The lower end of a barber pole's film drum (125 mm inside, 0.5 mm thick) needs a wheel that carries the drum's 1.5 N and takes its drive at 50 rpm. It sits on a bushing's 14 mm shoulder, the datum, round a spigot 10.2 mm across and 6 mm high with a point above; a round bar, 3 mm thick and 132 mm long, turns with the bushing, its axis 3 mm below the datum. The drum is lowered blind, at any angle, and may lift 2 mm in use; fixed parts lie 16 mm below the datum and 17 mm above it, and 10,000 wheels a year are needed.

Since nobody can see or reach the joint, the wheel has to find its own place. Its hub has a 10.5 mm bore with a lead-in, loose on the 10.2 mm spigot.

Two pegs under the rim take the drive, 62.1 mm out, where the force is least. Each is offset by 3.25 mm, half the bar plus half the peg, so both touch the bar together. They are 3.5 mm thick and straight for 7 mm, which is 4 mm past the bar's axis, so a 2 mm lift doesn't free them. A 3 mm point below that slides off the bar if it lands on top.

The rim is 124.5 mm across, leaving 0.25 mm for glue inside the film, and a 128 mm flange stops the film's end. Three 2 mm spokes keep it light. It is ABS, injection moulded in one piece with its pegs.

CAD program (FreeCAD, mm):

```python
"""Drum wheel. Rests on the bushing; its pointed pegs slide off the drive rod if they land on it."""

import FreeCAD as App
import Part
from FreeCAD import Vector
from math import asin, degrees, radians, tan

DRAFT = 0.6
SLOPE = tan(radians(DRAFT))
DRUM_D = 126
FILM = 0.5
ROD_D = 3
WHEEL_H, WHEEL_WALL, WHEEL_FLANGE_R, LEAD_IN = 12, 2, 64, 0.8
HUB_BORE, SPOKES, SPOKE_H, GLUE_GAP = 10.5, 3, 8, 0.25
PEG_R, PEG_D, PEG_L, PEG_POINT = 62.1, 3.5, 7, 3

ORIGIN, Z_AXIS = Vector(0, 0, 0), Vector(0, 0, 1)


def turned(profile):
    points = [Vector(r, 0, z) for r, z in profile]
    face = Part.Face(Part.makePolygon(points + points[:1]))
    return face.revolve(ORIGIN, Z_AXIS, 360)


def hub_bore(bore, hub_h):
    room = Part.makeCone(bore / 2 + hub_h * SLOPE, bore / 2, hub_h)
    return room.fuse(Part.makeCone(bore / 2 + LEAD_IN, bore / 2, LEAD_IN))


def spoked_wheel(bore, hub_h):
    """Flange, rim with a lead-in for the film, spokes and a chamfered hub."""
    rim, hub, lean = DRUM_D / 2 - FILM - GLUE_GAP, bore / 2 + WHEEL_WALL, WHEEL_H * SLOPE
    wheel = turned([
        (rim - WHEEL_WALL, 0), (WHEEL_FLANGE_R, 0), (WHEEL_FLANGE_R, WHEEL_WALL), (rim, WHEEL_WALL), (rim - lean, WHEEL_H - 3 * LEAD_IN),
        (rim - LEAD_IN, WHEEL_H), (rim - WHEEL_WALL + lean, WHEEL_H),
    ])
    hub_cone = Part.makeCone(hub + LEAD_IN / 2, hub, hub_h)
    foot, top = WHEEL_WALL / 2, WHEEL_WALL / 2 - SPOKE_H * SLOPE
    section = Part.makePolygon([
        Vector(hub - 1, y, z)
        for y, z in [(-foot, 0), (foot, 0), (top, SPOKE_H), (-top, SPOKE_H), (-foot, 0)]
    ])
    spoke = Part.Face(section).extrude(Vector(rim - hub, 0, 0))
    spokes = [spoke.rotated(ORIGIN, Z_AXIS, 90 + i * 360 / SPOKES) for i in range(SPOKES)]
    return wheel.multiFuse(spokes + [hub_cone]).cut(hub_bore(bore, hub_h))


peg = turned([
    (0, 0), (0, -PEG_L - PEG_POINT), (0.3, -PEG_L - PEG_POINT), (PEG_D / 2 - PEG_L * SLOPE, -PEG_L), (PEG_D / 2, 0),
]).translated(Vector(PEG_R, 0, 0))
peg_angle = degrees(asin((ROD_D + PEG_D) / 2 / PEG_R))
pegs = [peg.rotated(ORIGIN, Z_AXIS, peg_angle + turn) for turn in (0, 180)]
wheel = spoked_wheel(HUB_BORE, WHEEL_H).multiFuse(pegs).removeSplitter()

result = wheel
Part.show(result)
```
